An air-conditioning cabinet needs 4000 small anchor points a year, most of them holding an M6 screw parallel to a flat steel face and 12.5 mm away from it, with room for a 10 mm hexagon nut on the screw. The hardest-worked take up to 1700 N along the screw from a motor's jack screws, and others take 300 N across it from a gas spring, whose eye, 16 mm across, turns on the screw beside that face and close against the anchor. Two in each cabinet are turned round to carry a 16 kg panel between them and keep its latches: the cam closes 15.5 mm in front of the frame's face and must pass just behind the keeper.

One short length of steel angle does all three jobs. It is 20 x 20 x 4 mm in S235, sawn 30 mm long. One leg is welded to the face; the other has a tapped M6 hole 12.5 mm from the angle's heel.

A nut 11.5 mm over its corners then turns inside the angle with 2.7 mm to spare. The gas spring's eye has only 12.5 − 4 − 8 = 0.5 mm, so the inside corner must be square, as drawn. Ordinary rolled angle has a radius of about 3.5 mm there, which the eye would foul: the angle must be bought sharp-cornered, or its inside corner milled square, before it is sawn. Under 1700 N the tapped leg bends over 8.5 mm from its root: 1700 × 8.5 / (30 × 4² / 6) = 181 MPa, still below this steel's 235 MPa.

Turned round, with the tip of a leg welded to the frame, that leg carries the panel and the other leg's inner face stands 20 − 4 = 16 mm off. The cam passes behind it with 0.5 mm of play. The thread is masked when the welded assembly is powder coated.

The model, in CadQuery:

```python
"""Bracket."""

import cadquery as cq

ANGLE = 20
ANGLE_T = 4
ANGLE_L = 30
ANGLE_HOLE = 12.5


def angle_bar(t, length):
    return (
        cq.Workplane("YZ")
        .polyline([(0, 0), (ANGLE, 0), (ANGLE, t), (t, t), (t, ANGLE), (0, ANGLE)])
        .close()
        .extrude(length / 2, both=True)
    )


result = (
    angle_bar(ANGLE_T, ANGLE_L)
    .copyWorkplane(cq.Workplane("XY", origin=(0, 0, ANGLE_T)))
    .pushPoints([(0, ANGLE_HOLE)])
    .hole(6)
)
```
